We need a holder that hangs a fixed front axle under the frame of a greenhouse cart. One sits at each side, 60 a year in all.

Datum is the axle's centre line. The axle is a ground 20 mm bar (19.98 mm) that does not turn; it must be held against turning and sliding, yet come out for service. The frame rail's underside lies 25 mm above the datum. The rail is 40 mm wide, and its slot takes M6 nuts anywhere along it. A bearing collar of 23.5 mm outside diameter runs up against the holder's outer face, which must be flush with the rail's outer side.

With one wheel alone on a kerb, the holder on that side is pushed up with 300 N and the other is pulled down with 70 N. Expect water and leaf debris.

The main load pushes up, so I let a solid block carry it straight into the rail; the screws only locate it and hold the 70 N pull. It is milled from 6061 and left bare.

The block is 40 mm wide like the rail, which puts its outer face flush for the collar. It is 70 mm long and 43 mm high, with 8 mm of metal under the axle. Two 6.6 mm holes run through its full height, 24 mm either side of the axle. Long M6 screws go up through them into the slot nuts, clear of the 20 mm bore by 24 - 10 - 3.3 = 10.7 mm.

The bore is reamed, so the ground axle slides in. An M6 set screw from below, tapped through into the bore, clamps it. Loosened from underneath, it frees the axle.

The part in CadQuery (millimetres):

```python
"""Axle block. z runs outward along the axle's centre line, with the outer face at z = 0; y points up."""

import cadquery as cq

CLEAR = {1.6: 1.8, 3: 3.4, 4: 4.5, 5: 5.5, 6: 6.6, 8: 9}  # ISO 273 medium holes
LEAD_IN = 0.5
BAR = 40
DECK = 235
UNDERSIDE = DECK - 2 * BAR
REAR_D = 260
AXLE_Z = REAR_D / 2  # both axles: the front wheels hang 5 over a flat floor, so the cart turns on its castors, and carry it over gutters
AXLE_D = 20
AXLE_BLOCK, AXLE_BLOCK_SCREWS = (70, BAR, 43), (-24, 24)

AXLE_BLOCK_BORE = UNDERSIDE - AXLE_Z
AXLE_BLOCK_HOLES = [(x, 0) for x in AXLE_BLOCK_SCREWS]
AXLE_BLOCK_TAP = (6, 12)  # major diameter, thread depth

holder = (
    cq.Workplane("XY")
    .box(AXLE_BLOCK[0], AXLE_BLOCK[2], BAR, centered=(True, False, False))
    .translate((0, AXLE_BLOCK_BORE - AXLE_BLOCK[2], -BAR))
    # axle bore, with a lead-in at each end
    .faces(">Z")
    .workplane(origin=(0, 0, 0))
    .hole(AXLE_D)
    .edges("%CIRCLE")
    .chamfer(LEAD_IN)
    # screw holes from the top
    .faces(">Y")
    .workplane(origin=(0, AXLE_BLOCK_BORE, -BAR / 2))
    .pushPoints(AXLE_BLOCK_HOLES)
    .hole(CLEAR[6])
    # tapped hole from below, open into the bore
    .faces("<Y")
    .workplane(origin=(0, AXLE_BLOCK_BORE - AXLE_BLOCK[2], -BAR / 2))
    .hole(*AXLE_BLOCK_TAP)
)

result = holder
```
